This part closes the inner end of an artificial leg's knee axle, and keeps the side strap on it.
- The axle is 12 mm across. Its end has a 0.8 mm chamfer and is flush with the outside of the strap.
- In that end is an M8 thread, 16 mm deep overall; the first 2.5 mm are bored out to 8.5 mm.
- The strap's eye is 12 mm, with a 0.5 mm chamfer, in a boss 24 mm across.
- A pin at its other end keeps the axle from turning in the strap, but for a play of about 1 degree each way, by which it rocks as the leg is loaded. Side thrust arrives here, and some torque where the head rubs on the strap.
- It may stand out 8 mm at most, under trousers and next to the other knee.
- Fitters use a 1/4 inch square drive, ISO 1174. Sweat and rain reach it.
- Make 120 a year.

Because it lies open to sweat, the screw is stainless steel 420, turned from bar in one piece with its head. It is hardened, tempered low and polished, for 420 left soft or rough soon rusts in sweat; even so it should be wiped dry.

The head is 21 mm across. It seats on the axle's end and overlaps the eye's chamfered rim by 4 mm all round, inside the 24 mm boss. It therefore stops the strap. As axle and strap are flush, it may pinch the strap by the little that their tolerances leave. The head then rubs on the strap as the axle rocks, by 0.2 mm at its rim, which wears little but tugs at the screw's thread.

The shank is M8 and 12 mm long. Its first 2.5 mm lie in the counterbore, where the thread runs out, which leaves 8.5 mm of full thread engaged and 4 mm free below the tip. A 1 mm chamfer leads it in. The screw goes in with removable threadlocker, for the side thrust and the axle's rocking come and go with each step and could work a dry thread loose.

The head stands out 6 mm. Its square socket is 6.5 mm across flats, with corners rounded 0.8 mm, and ends 4.5 mm below the rim, so it stays within the head. The rim is chamfered 0.7 mm where it may touch cloth, and the face is dished 1 mm.

CAD program (CadQuery, mm):

```python
"""Retaining screw."""

import cadquery as cq

THREAD_LEAD = 1
HEAD_D, HEAD_T, HEAD_CHAMFER, DISH_D, DISH_FLOOR_D, DISH_DEPTH = 21, 6, 0.7, 18, 12, 1
DRIVE, DRIVE_R, DRIVE_DEPTH, DRIVE_TURN = 6.5, 0.8, 4.5, 65  # 8.5 across its corners, for a 1/4 inch square drive to ISO 1174
BOLT_THREAD = 8
RETAINER_LENGTH = 12


def drive_socket():
    return (
        cq.Workplane("XY", origin=(0, 0, HEAD_T - DRIVE_DEPTH))
        .rect(DRIVE, DRIVE)
        .extrude(DRIVE_DEPTH)
        .edges("|Z")
        .fillet(DRIVE_R)
        .rotate((0, 0, 0), (0, 0, 1), DRIVE_TURN)
    )


def pivot_head():
    """The screw's dished head, with a square socket; it stands on z = 0, which is the axle's end."""
    dish = cq.Solid.makeCone(
        DISH_FLOOR_D / 2, DISH_D / 2, DISH_DEPTH, pnt=cq.Vector(0, 0, HEAD_T - DISH_DEPTH)
    )
    return (
        cq.Workplane("XY")
        .circle(HEAD_D / 2)
        .extrude(HEAD_T)
        .faces(">Z")
        .edges()
        .chamfer(HEAD_CHAMFER)
        .cut(cq.Workplane(obj=dish))
        .cut(drive_socket())
    )


screw = (
    cq.Workplane("XY")
    .circle(BOLT_THREAD / 2)
    .extrude(-RETAINER_LENGTH)
    .faces("<Z")
    .edges()
    .chamfer(THREAD_LEAD)
    .union(pivot_head())
)

result = screw
```
